A walking robot's hip yaw drive sits inside the top of the thigh. This part ties the drive to the thigh frame, so the whole leg hangs on it. 2,000 a year.

- Datum: the common plane of the drive's mounting face and the thigh frame's top; the drive's axis is the centre, 0° points sideways.
- Drive: a 44 mm nose stands 9 above the datum; six M3 threads on a 52 mm circle, at 0°, 60° and so on.
- Thigh frame: land only at the two sides, out to 71 mm diameter and no further than 34 sideways; eight M3 threads on a 63.4 mm circle at ±16°, ±42°, and the same on the other side.
- A cover that turns with the hip passes 5.55 above the datum. The thigh's skin leaves 73 mm diameter inside.
- Peak loads: 20 N m about the axis, 35 N m of tilt sideways and 30 N m fore and aft.

With 5.55 mm of height and a leg on it, the part can only be a flat disc: 72 mm across and 5 thick. I mill it from 7075 in two set-ups, because the counterbores leave just 2 mm under each screw head.

The 44 mm bore centres the drive on its nose. All fourteen M3 heads are sunk 3 mm, their own height, so the turning cover clears them.

The two hole circles are only 5.7 mm apart in radius, less than a 6.2 mm counterbore. They fit because the outer holes lie between the inner ones in angle, with at least 9.8 mm from centre to centre.

Tilts of 35 and 30 N m together make 46 N m. On six screws at 26 mm radius that is 2 x 46 / (6 x 0.026) = 590 N on the worst one, well within an M3's preload.

The model, in CadQuery:

```python
"""Yaw plate. z points up; the origin is on the drive's axis, 5.5 above the datum."""

import math
import cadquery as cq

CLEARANCE = 3.4
COUNTERBORE = 6.2
LEAD = 0.3


def polar(radius, angle):
    return radius * math.cos(math.radians(angle)), radius * math.sin(math.radians(angle))


def bolt_circle(d, angles=range(0, 360, 60)):
    return [polar(d / 2, a) for a in angles]


YAW_NOSE_D = 44
PLATE = 5
YAW_SUNK = 5.5
THIGH_D = 71
YAW_MOUNT = bolt_circle(52)
YAW_PLATE_SCREWS = bolt_circle(63.4, (-42, -16, 16, 42, 138, 164, 196, 222))

plate = (
    cq.Workplane("XY", origin=(0, 0, -YAW_SUNK))
    .circle((THIGH_D + 1) / 2)
    .circle(YAW_NOSE_D / 2)
    .extrude(PLATE)
)

# A bore behind a face, with its lead-in.
plate = plate.faces("<Z").edges(cq.selectors.RadiusNthSelector(0)).chamfer(LEAD)

# Clearance holes, with counterbores sunk so deep.
plate = (
    plate.faces(">Z")
    .workplane(origin=(0, 0, 0))
    .pushPoints(YAW_MOUNT + YAW_PLATE_SCREWS)
    .cboreHole(CLEARANCE, COUNTERBORE, 3)
)

result = plate
```
